An underwater manipulator hangs below a steel plate that is the floor of an oil-filled valve housing. This part joins the arm's column to the plate, and lets the oil lines through.

- Datum: the arm's vertical axis and the plate's underside.
- The plate has a 70 mm hole and twelve blind M10 threads on a 200 mm circle.
- The column is an aluminium tube, 150 mm outside and 78 mm inside, with eight M10 threads on a 116 mm circle that start 28 mm below its top. Its length will be cut to suit.
- A bought gland for seventeen lines, with an M36 × 2 stud 14 mm long, is screwed in from above.
- Oil above and sea water below are at equal pressure and must not mix.
- Load: 1,100 N m of bending from the arm.
- The arm is fitted from below as one unit.
- Four a year.

Two screw circles do two jobs. The eight inner screws fix the flange to the column on the bench; the twelve outer ones, reached from below, lift the whole arm onto the plate. At 1,100 N m the worst inner screw takes 4 × 1,100 / (8 × 0.116) = 4.7 kN and the worst outer one 1.8 kN.

The inner heads must vanish, because the top face is clamped on the plate. They sit in counterbores 10.5 mm deep, and with a thickness of 22 mm that leaves 11.5 mm of steel under them.

An O-ring groove, 83 to 90 mm across, lies between the plate's hole and the counterbores, so no screw hole can leak oil. The gland's thread is in the middle.

A 4 mm spigot centres the flange in the plate, and a 6 mm one centres it in the column. The part is S355, turned to 230 mm, with its groove and holes made on the mill.

The part in build123d (millimetres):

```python
"""Column flange. z = 0 is the face that bears on the column; the plate's underside lies at z = 22."""

from math import cos, radians, sin
from types import SimpleNamespace as Sizes
from build123d import *

CLEARANCE = {3: 3.4, 4: 4.5, 5: 5.5, 6: 6.6, 8: 9, 10: 11, 12: 13.5, 16: 17.5, 20: 22}
COUNTERBORE = {5: 10, 6: 11, 8: 14, 10: 18}
GLAND_DEPTH = 2
GLAND_WIDTH = 3
SLIP = 0.05
LEAD = 0.5  # lead-in chamfer
BOSS = Sizes(d=80, high=30, thread=36, hull_hole=40)
BRACKET = Sizes(z=1320, thick=25, inner=205, front=-1145, way=70, port_r=131, ports={"cable": 104, "back": 126, "pressure": 143})
COLUMN_FLANGE = Sizes(d=230, thick=22, pcd=200, bolts=12, inner_pcd=116, screws=8, pilot=4, seal=84)
ARM_HOLLOW = 78
LINK_PILOT = 6
HANGING = (Align.CENTER, Align.CENTER, Align.MAX)


def polar(r, angle):
    return r * cos(radians(angle)), r * sin(radians(angle))


def circle_of(count, d, start=None):
    """Even points on a pitch circle, straddling the x axis unless a start is given."""
    return [polar(d / 2, (180 / count if start is None else start) + 360 * k / count) for k in range(count)]


def turned(*corners, mode=Mode.ADD):
    """Revolves corners (diameter, z) about z. A third number is a chamfer there, or a radius if it is negative."""
    with BuildSketch(Plane.XZ) as section:
        with BuildLine():
            Polyline([(d / 2, z) for d, z, *_ in corners], close=True)
        make_face()
        for d, z, *edge in corners:
            if edge:
                corner = section.vertices().sort_by_distance((d / 2, z, 0))[0]
                chamfer(corner, edge[0]) if edge[0] > 0 else fillet(corner, -edge[0])
    revolve(section.sketch, Axis.Z, mode=mode)


def top_face(z):
    return Plane.XY.offset(z)


def drilled(face, points, d, depth):
    with Locations(face), Locations(*points):
        Cylinder(d / 2, depth, align=HANGING, mode=Mode.SUBTRACT)


def groove_section(bore, z):
    """Least and greatest radius and height of the groove for an O-ring in a flat face."""
    return bore / 2 - 0.5, z - GLAND_DEPTH, bore / 2 + GLAND_WIDTH, z


def face_groove(bore, z):
    inner, floor, outer, _ = groove_section(bore, z)
    turned((2 * inner, floor), (2 * outer, floor), (2 * outer, z), (2 * inner, z), mode=Mode.SUBTRACT)


def counterbored(face, points, m, depth, sunk=None):
    drilled(face, points, CLEARANCE[m], depth)
    drilled(face, points, COUNTERBORE[m], sunk or m + 0.5)


f = COLUMN_FLANGE
with BuildPart() as part:
    turned((56, -LINK_PILOT, 1), (ARM_HOLLOW - SLIP, -LINK_PILOT, LEAD), (ARM_HOLLOW - SLIP, 0), (f.d, 0, 2), (f.d, f.thick, 1),
           (BRACKET.way - 0.5, f.thick), (BRACKET.way - 0.5, f.thick + f.pilot, 1), (BOSS.thread, f.thick + f.pilot), (BOSS.thread, 2), (56, 2))
    face_groove(f.seal, f.thick)
    drilled(top_face(f.thick), circle_of(f.bolts, f.pcd), CLEARANCE[10], f.thick)
    counterbored(top_face(f.thick), circle_of(f.screws, f.inner_pcd), 10, f.thick)

result = part.part
```
